This is the left-hand side skin of a flooded survey vehicle's payload bay. Stations run aft from the nose, angles from the top toward port, heights from the hull axis.

It closes the hull, outside radius 160, from the top cover's edge at 56.85° to the keel, between ring lips at stations 378 and 1597. Ribs of radius 153.9 offer M5 threads at 120° and 152°, at stations 480, 1040 and 1500. Tabs glued inside the upper edge hold it under the top cover.

A sonar panel centred on station 995 comes through. It is 856 long between heights 35 and 60, and 804 long from there down to −50. A navigation unit 150 across looks down through the keel at station 925.

Water must drain at both ends. The frame is aluminium; allow for 30 K of warming. Yearly need: 12.

A single-curved skin with large openings suits 6 mm ABS sheet: cut flat, bent hot over a round form, then drilled in a jig. No mould is needed for 12 a year.

The sheet runs from 57.15° to just short of the keel and stops 1.8 mm from each ring lip. The sonar opening follows the panel's stepped shape, with 1 mm at the ends of its upper part and 4 mm at the lower ends. Above it remains a strip only about 26 mm wide, which is why the upper edge relies on the tabs.

At the keel, a half window with 2 mm of room clears the navigation unit.

Six flanged screws hold the skin. The pair at station 1040 fixes it; the other four stand in 8.5 mm holes, so it can grow both ways. Their heads lie in seats 3 mm deep. Two 20 mm drains sit 10° from the keel, at stations 436 and 1540.

The model, in CadQuery:

```python
"""Port flank. X runs to starboard, Y up and Z aft; the origin lies on the hull's axis at the sheet's front edge, station 379.8. Angles toward port are negative here."""

import math
import cadquery as cq

HULL_R = 160
WALL = 6
INNER_R = HULL_R - WALL
JOINTS = (365, 1610)
LIP = 13  # of each joint ring, between joint face and shell
END_GAP = 1.8
SHELL_HOLE, SHELL_SEAT_D, SHELL_SEAT_DEPTH = 8.5, 16, 3  # the long shells slide under their screws' flanges
SEAM = 0.15
PAYLOAD_FROM, PAYLOAD_TO = JOINTS[0] + LIP + END_GAP, JOINTS[1] - LIP - END_GAP
COVER_CLOCK = 57
RIB_CLOCK = 28
HORN_CLOCK = 60
PAYLOAD_RIBS = (480, 810, 1040, 1270, 1500)
SWITCH_AT = 436
SONAR_AT, SONAR_L, SONAR_STEP = 995, 856, 26
SONAR_TOP = 60
SONAR_WAIST = 35
SONAR_BOTTOM = -50
NAV_AT, NAV_D = 925, 150
CLEAR = {3: 3.4, 4: 4.5, 5: 5.5, 6: 6.6, 8: 9}


def clock_of(height, radius=INNER_R):
    return math.degrees(math.acos(height / radius))


def skin_plane(clock, station, r):
    """A workplane square to the hull's radius, facing outward."""
    x, y = math.sin(math.radians(clock)), math.cos(math.radians(clock))
    return cq.Workplane(cq.Plane(origin=(r * x, r * y, station - PAYLOAD_FROM), xDir=(0, 0, 1), normal=(x, y, 0)))


def sector(clock0, clock1, station0, station1, corner=0, radii=(INNER_R - 8, HULL_R + 2)):
    """A patch of a cylinder's wall with radial edges."""
    patch = (
        cq.Workplane("XZ")
        .moveTo(radii[0], station0 - PAYLOAD_FROM)
        .rect(radii[1] - radii[0], station1 - station0, centered=False)
        .revolve(clock1 - clock0, (0, 0, 0), (0, 1, 0))
        .rotate((0, 0, 0), (0, 0, 1), 90 - clock1)
    )
    if corner:
        patch = patch.edges("%LINE").edges("not |Z").fillet(corner)
    return patch


half, nav = SONAR_L / 2 + 1, NAV_D / 2 + 2
top, waist, bottom = clock_of(SONAR_TOP + 1), clock_of(SONAR_WAIST - 1, HULL_R), clock_of(SONAR_BOTTOM - 1)
windows = [
    (-waist, -top, SONAR_AT - half, SONAR_AT + half, 0),
    (-bottom, -top, SONAR_AT - half + SONAR_STEP - 3, SONAR_AT + half - SONAR_STEP + 3, 6),
    (-200, -90 - clock_of(nav), NAV_AT - nav, NAV_AT + nav, 8),  # navigation unit's window
]

shell = sector(SEAM - 180, -COVER_CLOCK - SEAM, PAYLOAD_FROM, PAYLOAD_TO, radii=(INNER_R, HULL_R))
for window in windows:
    shell = shell.cut(sector(*window))

# drains: a round hole opens outward when the sheet is bent
drain_d = 20
r0, r1 = INNER_R - 8, HULL_R + 2
spread = math.tan(drain_d / 2 / ((INNER_R + HULL_R) / 2))
for station in (SWITCH_AT, PAYLOAD_RIBS[-1] + 40):
    drain = (
        skin_plane(-170, station, r0)
        .ellipse(drain_d / 2, r0 * spread)
        .workplane(offset=r1 - r0)
        .ellipse(drain_d / 2, r1 * spread)
        .loft(ruled=True)
    )
    shell = shell.cut(drain)

# the shell is located at the middle rib, and is free to grow from there
for station in PAYLOAD_RIBS[::2]:
    d = CLEAR[5] if station == PAYLOAD_RIBS[2] else SHELL_HOLE
    for clock in (HORN_CLOCK - 180, RIB_CLOCK - 180):
        seat = skin_plane(clock, station, HULL_R - SHELL_SEAT_DEPTH)
        shell = shell.cut(seat.circle(SHELL_SEAT_D / 2).extrude(SHELL_SEAT_DEPTH + 1))
        hole = skin_plane(clock, station, HULL_R - SHELL_SEAT_DEPTH)
        shell = shell.cut(hole.circle(d / 2).extrude(WALL, both=True))

result = shell
```
